At each end of a hydraulic valve body, a spring chamber has to be closed and supplied with control oil at up to 250 bar. Measured from the spool axis, the body's flat end face has a 40 mm chamber at (0, 0), a 5 mm oil feed at (0, 31.5), four M10 threads 21 mm deep at (±23, ±26) and a 6 mm pin standing out 6 mm at (0, -31); a spring of 37 mm outside diameter must bear 36 mm beyond this face, where the spool also stops with up to 20 kN. The 6,000 pieces a year are fitted by hand and must not go on with the feed blocked, must seal mineral oil from -20 to +70 °C, and may reach no more than 70 mm past the face or 46 mm below the axis.

This is a pressure cap with an oil way in it, sand cast in GJL-300 and machined at the joint, bores and screw seats. Its sides taper by 3° so that the pattern draws.

The 40 mm chamber is 36 mm deep and leaves a 17 mm floor to take the spring and the spool's 20 kN. The corners are cut back to screw seats 42 mm from the joint, so a 60 mm screw still reaches 18 mm into the body.

A 47 mm recess, 2.3 mm deep, squeezes a 3 mm O-ring by 23%. With the small feed seal, the oil pushes the cover off with 25 x (1,735 + 75) = 45 kN, or 11.3 kN a screw.

The feed is one 5 mm drilling, slanted at 35° from its seal recess into the chamber, so it needs no plug. A 7 mm hole takes the body's pin. Upside down, the pin strikes the bottom of the feed's seal recess and holds the cover more than 4 mm off.

The model, in build123d:

```python
"""Cover."""

import math
from build123d import *

BODY_W = 72
CHAMBER_D = 40
WAY_D = 5
FEED_H = 31.5
COVER_L, NOSE_L, COVER_H, COVER_TAPER, NOSE_TAPER, COVER_R = 42, 11, 80, 3, 18, 5
COVER_SCREWS, COVER_HOLE, HEAD_SEAT, NOTCH_R, SKIN = (46, 52), 11, 17.5, 9.5, 1.6
CHAMBER_L, COVER_SEAL, FEED_SEAL, FEED_SLANT, FEED_L = 36, (47, 2.3), (9.75, 1.5), 35, 25
COVER_PIN, COVER_PIN_HOLE = -31, (7, 7)  # a pin under the bore lets a cover on only with its feed upward
LOW = (Align.CENTER, Align.CENTER, Align.MIN)
CUT = Mode.SUBTRACT
UP = (0, 0, 1)


def tan(angle):
    return math.tan(math.radians(angle))


def rod(d, z0, z1, mode=Mode.ADD):
    with Locations((0, 0, z0)):
        Cylinder(d / 2, z1 - z0, align=LOW, mode=mode)


def drill(at, along, d, depth, lead=0, mode=CUT):
    with Locations(Plane(at, z_dir=along)):
        rod(d, -lead, depth, mode)


def cover_casting():
    """A tapered block; its nose is notched for the screw heads."""
    seat = COVER_L + SKIN
    with BuildPart() as casting:
        with BuildSketch():
            RectangleRounded(BODY_W, COVER_H, COVER_R + 2)
        extrude(amount=seat, taper=COVER_TAPER)
        with BuildPart() as nose:
            with BuildSketch(Plane.XY.offset(seat)):
                Rectangle(BODY_W - 2 * seat * tan(COVER_TAPER), COVER_H - 2 * seat * tan(COVER_TAPER))
            extrude(amount=NOSE_L - SKIN, taper=NOSE_TAPER)
            with BuildSketch(Plane.XY.offset(seat)):
                with GridLocations(COVER_SCREWS[0] + 20, COVER_SCREWS[1] + 20, 2, 2):
                    RectangleRounded(2 * NOTCH_R + 20, 2 * NOTCH_R + 20, NOTCH_R)
            extrude(amount=NOSE_L, taper=-3, mode=CUT)
            fillet(nose.edges().filter_by(GeomType.LINE).filter_by(lambda e: e.length > (NOSE_L - SKIN) * 1.03 and abs(e.center().Z - seat - NOSE_L / 2) < 1), 3)
            fillet(nose.edges().group_by(Axis.Z)[-1], 1)
    return casting.part


with BuildPart() as cover:
    add(cover_casting())
    rod(CHAMBER_D, 0, CHAMBER_L, CUT)
    drill((0, 0, 0), UP, *COVER_SEAL)
    drill((0, COVER_PIN, 0), UP, *COVER_PIN_HOLE)
    with GridLocations(*COVER_SCREWS, 2, 2):
        rod(COVER_HOLE, 0, COVER_L, CUT)
        rod(HEAD_SEAT, COVER_L, COVER_L + NOSE_L, CUT)
    drill((0, FEED_H, 0), UP, *FEED_SEAL)
    drill((0, FEED_H, FEED_SEAL[1]), (0, -tan(FEED_SLANT), 1), WAY_D, FEED_L, lead=2)

result = cover.part
```
